Two push rods tilt a robot's foot. They act on the ends of one short cross shaft, which is the part wanted here, 100 a year.

The shaft sits in an aluminium lug, 20 mm wide, with a 12.00 mm bore; take the lug's middle as the datum. Each rod ends in a ball joint whose ball is 16 mm wide, with its centre 38.5 mm from the datum. An M6 screw passes through each ball and reaches 9 mm beyond it into the shaft. The shaft must not turn or creep in the lug.

A rod normally gives up to 0.9 kN. In the far corner of the ankle's travel, where crank and rod are 22 degrees from a line, the motor's 40 N m peak can raise it to 40 / (0.045 x sin 22°) = 2.4 kN, across the shaft.

At 2.4 kN the ball bends the shaft over 28.5 mm, from its centre to the lug's edge: 68 N m. On a 12 mm section that is about 400 MPa. Soft steel would be too near its limit, so I turn the shaft from 42CrMo4, toughened to 34 HRC.

The second place to watch is the bottom of the tapped hole, 19 mm from the ball's centre. There 46 N m acts on a ring of 11.6 mm outside and 6 inside, which gives about 320 MPa. So the ends stay nearly as thick as the middle instead of stepping down to the screw's size.

The middle 24 mm is 12.04 mm thick, a press fit of 0.04 mm that holds the shaft without a key. The thinner ends pass freely through the bore, and a 2 mm taper leads the seat in. The end faces are 61 mm apart, which puts the balls' centres at 38.5 mm. The holes are 11 mm deep, 2 mm more than the screws need.

CAD program (FreeCAD, mm):

```python
"""Foot shaft. Toughened, and nearly as thick round its two tapped holes as in its seat."""

import FreeCAD as App
import Part
from FreeCAD import Vector

PRESS = 0.04
BALL_W = 16
FOOT_BALL_X = 38.5
FOOT_SHAFT_D = 12
FOOT_SEAT_L = 24
FOOT_SEAT_D = FOOT_SHAFT_D + PRESS


def turned(corners):
    """Revolves a half section of (radius, z) corners about z."""
    points = [Vector(u, 0, z) for u, z in corners]
    face = Part.Face(Part.makePolygon([*points, points[0]]))
    return face.revolve(Vector(0, 0, 0), Vector(0, 0, 1), 360)


end, r = FOOT_BALL_X - BALL_W / 2, FOOT_SHAFT_D / 2 - 0.2
half = [(FOOT_SEAT_D / 2, FOOT_SEAT_L / 2), (r, FOOT_SEAT_L / 2 + 2), (r, end - 1), (r - 1, end), (3, end), (3, end - 11), (0, end - 11)]
shaft = turned([*half, *[(u, -z) for u, z in reversed(half)]])

result = shaft
Part.show(result)
```
